A track frame on a tracked mower needs a lid that keeps mud and stones off its recoil spring and ties its two side plates together. Measured back from the front idler's axle and up from the ground, the spring lies from 225 to 535 mm with its top at 250 mm, a 12 mm bulkhead stands behind it with its top at 255 mm, and the tensioner's tail ends at 617 mm. The side plates are 12 mm thick and 122 mm apart; the outer one ends at 255 mm, the inner one rises past 320 mm, and the track leaves 100 mm free above; 120 lids are needed a year.

The lid has to close a gap between a low plate and a high one, so a flat plate does it. I laser cut it from 6 mm S355 and weld it in, which ties the two plates together over the spring.

It is 128 mm wide. One long edge butts against the inner plate's face; the other laps 6 mm onto the outer plate's top edge. That leaves the other 6 mm of the edge as a ledge for the fillet weld, and the lid lies in place by itself while it is tacked.

It runs from 215 to 700 mm, 485 mm in all. This covers the spring with 10 mm to spare in front and the tensioner's tail with 83 mm behind. Its underside lies at 255 mm, on the bulkhead and 5 mm above the spring. It has no holes or bends.

The part in FreeCAD (millimetres):

```python
"""Frame cover.

y = 0 is the front idler's axle and z = 0 the ground. x = 0 is the lid's own middle, which lies 3 mm from the gap's middle toward the outer plate.
"""

import FreeCAD as App
import Part
from FreeCAD import Vector

GEAR_W, SHIM_T = 120, 1  # rollers, yoke and rear idler enter the welded frame with a shim's room on each side
FRAME_GAP = GEAR_W + 2 * SHIM_T
FRAME_TOP = 255

result = Part.makeBox(FRAME_GAP + 2 * 3, 700 - 215, 6, Vector(-FRAME_GAP / 2 - 3, 215, FRAME_TOP))
Part.show(result)
```
